The owner of a toy quadcopter changes its cell without tools, by drawing it out at the tail. Sizes are in mm from the ground under the craft's middle; the tail is at +y.

- Cell: 25 wide, 42 long, 7.5 thick, base z 26.6, y −18.2 to 23.8, taped down. It may swell by 0.8. Its two 1.3 leads leave rearward at x 7.5 and 9.5, z 30.3.
- Tunnel: 26.2 wide, floor z 25.7, roof z 34.9, front wall y −19.6, mouth y 33.5.
- The floor ends in a cross bar at y 29.5 to 33, 0.9 thick, with a window in front of it. Behind it the underside is open to a thumb.
- The canopy ends at y 50.
- The drawer must stay in under 3.5 N and come out with one hand.
- 100,000 a year.

The tunnel leaves little height, so the drawer is a tray with a 0.9 mm floor, injection moulded in ABS, which is tough enough for a sprung latch.

Sills 2.8 mm high box the cell in at both ends, and the leads pass over the rear one. Corner posts and side cheeks reach to 0.2 mm under the roof, so the drawer cannot tip. Nothing lies over the cell, which leaves it the full 0.8 mm to swell.

The latch is a tongue 8 mm wide and 1.5 mm thick, rooted in a cross bar at the rear. Its barb is 1 mm deep and drops through the window in front of the 0.9 mm bar. The barb's front is a ramp for sliding in; its rear face is square, so it holds by strength and not by the tongue's spring. The weakest piece is the tunnel's bar, also ABS: 3.5 mm from front to rear, less its lead-in, it has a section modulus of 1.6 mm³, spans a window 21.6 mm wide and reaches 40 MPa at 4 × 40 × 1.6 / 21.6 = 12 N, over three times the 3.5 N asked. The pull lies about 1.2 mm under the tongue's middle and tends to lift the barb, but at 3.5 N by an estimated 0.2 mm at most, of the 0.9 mm that it overlaps the bar. A pad behind the bar takes the thumb, and a lip at the end gives a finger hold. Holding and thumb force are to be tested.

The model, in FreeCAD:

```python
"""Cell drawer. The cell is taped to it. A thumb presses the pad under the tongue, which lifts the barb clear of the tunnel's cross bar, and draws it out by the lip."""

import math
import FreeCAD as App
import Part
from FreeCAD import Vector

WALL = 1.0
THIN = 0.9
DRAFT = 1
FIT = 0.2  # between mouldings that must pass each other
CELL_T = 7.5
CELL_L = 42
CELL_Y = -18.2
CELL_Z, SWELLING = 26.6, 0.8  # a pouch may grow by a tenth
DRAWER_Z = CELL_Z - THIN
BAY_HALF = 13
BAY_TOP = CELL_Z + CELL_T + SWELLING
BAY_END = 33.5
RIB_T = 1.1
DRAWER_HALF, DRAWER_SILL, DRAWER_END, SILL_H, POST_X = BAY_HALF - 0.1, CELL_Y + CELL_L + 1.2, 47, 2.8, 10.3
DRAWER_WINDOWS, DRAWER_WINDOW_HALF = [(-15, 1.5), (4.5, 21.5)], 9
LATCH_HALF, LATCH_T, LATCH_ROOT, LATCH_FACE, LATCH_BARB, THUMB_Y = 4, 1.5, 42, 29.3, 1.0, 36


def lean(height, degrees):
    return height * math.tan(math.radians(degrees))


def prism(points, direction):
    """A closed polygon, extruded."""
    return Part.Face(Part.makePolygon(points + points[:1])).extrude(direction)


def across(points, half, x=0):
    """A side profile of (y, z) points, drawn out to both sides of its plane."""
    return prism([Vector(x - half, y, z) for y, z in points], Vector(2 * half, 0, 0))


def along(points, y0, y1):
    """An end profile of (x, z) points, drawn out from y0 to y1."""
    return prism([Vector(x, y0, z) for x, z in points], Vector(0, y1 - y0, 0))


def slab(x0, x1, y0, y1, z0, z1, draft=0, corner=0):
    """A block of that plan at z0, which runs up or down to z1 and narrows by its draft."""
    x0, x1 = min(x0, x1), max(x0, x1)
    if draft:
        inset = lean(abs(z1 - z0), draft)
        side = across([(y0, z0), (y1, z0), (y1 - inset, z1), (y0 + inset, z1)], BAY_HALF)
        end = along([(x0, z0), (x1, z0), (x1 - inset, z1), (x0 + inset, z1)], y0 - 1, y1 + 1)
        return side.common(end)
    block = Part.makeBox(x1 - x0, y1 - y0, z1 - z0, Vector(x0, y0, z0))
    if corner:
        uprights = [e for e in block.Edges if e.BoundBox.ZLength > (z1 - z0) / 2]
        block = block.makeFillet(corner, uprights)
    return block


def rib(points, x):
    """A drafted rib of that side profile; it is thickest at its first point."""
    low, high = min(z for _, z in points), max(z for _, z in points)
    root, tip = (low, high) if points[0][1] == low else (high, low)
    thin = RIB_T / 2 - lean(high - low, 0.6)
    section = [(x - RIB_T / 2, root), (x + RIB_T / 2, root), (x + thin, tip), (x - thin, tip)]
    return across(points, RIB_T, x).common(along(section, -60, 60))


front, top, tip = CELL_Y - FIT - WALL, BAY_TOP - FIT, LATCH_FACE - 2.4
cheek = [(DRAWER_SILL, CELL_Z), (DRAWER_END, CELL_Z), (DRAWER_END - 0.1, CELL_Z + 2), (THUMB_Y + 3, CELL_Z + 3), (BAY_END - 2, top), (DRAWER_SILL + 0.15, top)]
cheeks = [rib(cheek, way * (DRAWER_HALF - RIB_T / 2)) for way in (-1, 1)]

corners = [(DRAWER_HALF - 1, front), (DRAWER_HALF, front + 3), (DRAWER_HALF, DRAWER_END)]
outline = corners + [(-x, y) for x, y in corners[::-1]]
floor = prism([Vector(x, y, DRAWER_Z) for x, y in outline], Vector(0, 0, THIN))
for y0, y1 in DRAWER_WINDOWS:
    floor = floor.cut(slab(-DRAWER_WINDOW_HALF, DRAWER_WINDOW_HALF, y0, y1, DRAWER_Z, CELL_Z, corner=2))
floor = floor.cut(slab(-POST_X, POST_X, DRAWER_SILL + THIN, LATCH_ROOT, DRAWER_Z, CELL_Z, corner=1))

# sills and corner posts box the cell in; the posts and cheeks run under the tunnel's roof
drawer = floor.multiFuse(cheeks)
for y, half in ((front, DRAWER_HALF - 1), (DRAWER_SILL - FIT, DRAWER_HALF - 0.3)):
    walls = [slab(-half, half, y, y + WALL, CELL_Z, CELL_Z + SILL_H, draft=0.6)]
    for way in (-1, 1):
        walls.append(slab(way * (half - 2.2), way * half, y, y + WALL, CELL_Z, top, draft=0.6))
    drawer = drawer.multiFuse(walls)
    drawer = drawer.cut(across([(y, top - 0.7), (y + 0.7, top), (y, top)], BAY_HALF))  # lead-in

# cross bar with its lip, and the tongue with its barb and pad
drawer = drawer.multiFuse([
    slab(-DRAWER_HALF + 0.5, DRAWER_HALF - 0.5, LATCH_ROOT, DRAWER_END, DRAWER_Z, DRAWER_Z + LATCH_T),
    slab(-POST_X, POST_X, DRAWER_END - WALL, DRAWER_END, DRAWER_Z, DRAWER_Z - 2.5, draft=DRAFT),
    slab(-LATCH_HALF, LATCH_HALF, tip, LATCH_ROOT, DRAWER_Z, DRAWER_Z + LATCH_T),
    across([(tip, DRAWER_Z), (LATCH_FACE - 0.5, DRAWER_Z - LATCH_BARB), (LATCH_FACE, DRAWER_Z - LATCH_BARB), (LATCH_FACE, DRAWER_Z)], LATCH_HALF),
    slab(-LATCH_HALF, LATCH_HALF, THUMB_Y - 0.6, THUMB_Y + 0.6, DRAWER_Z, DRAWER_Z - 2, draft=3),
])

result = drawer.removeSplitter()
Part.show(result)
```
